Needed: a removable cover for the opening in a drone's belly, which also carries the radio antenna. It stays off when a payload looks down. Datum: the antenna's axis.
- Opening in the flat belly: up to 42 mm to each side, 52 mm forward and 47 mm aft.
- M3 inserts beside it at 39 mm to each side, 49 mm forward and 45 mm aft.
- Antenna: 45 g, 38 mm across and 56 mm long, hanging on a 10 mm threaded stud with a nut inside. The stud is 9 mm long and the nut 5 mm high.
- A landing leg crosses the belly from 53 mm aft.
- The belly's own edges are 48 mm to each side and 58 mm forward.
- Outdoors, in sun and dust; handled often.
- 100 a year, with no tooling.

A flat belly needs only a flat cover. I laser-cut it from 1.5 mm aluminium 5052, tumble the edges, since hands take it off often, and paint it. The sheet carries the antenna's nut without creeping, and with the 5 mm nut it uses 6.5 of the stud's 9 mm.

It measures 92 × 108 mm with 6 mm corners. That covers the opening by 4 mm at the sides and in front, and by 5 mm aft. The rear edge stops 52 mm behind the antenna, 1 mm short of the leg, so the cover comes off with the leg in place.

Four 3.4 mm holes take the M3 screws with a little play for the inserts' scatter. The stud's hole is 10.3 mm.

The part in CadQuery (millimetres):

```python
"""Belly lid. y runs aft, and the antenna's axis stands at x = 0, y = 108."""

import cadquery as cq

LID = (46, 52, 160)
LID_T = 1.5
LID_SCREWS = tuple((s * 39, y) for s in (1, -1) for y in (LID[1] + 7, LID[2] - 7))
ANTENNA_Y = 108
STUD_D = 10

result = (
    cq.Workplane("XY")
    .center(0, (LID[1] + LID[2]) / 2)
    .rect(2 * LID[0], LID[2] - LID[1])
    .extrude(LID_T)
    .edges("|Z")
    .fillet(6)
    .cut(cq.Workplane("XY").pushPoints(LID_SCREWS).circle(3.4 / 2).extrude(LID_T))
    .cut(cq.Workplane("XY").center(0, ANTENNA_Y).circle((STUD_D + 0.3) / 2).extrude(LID_T))
)
```
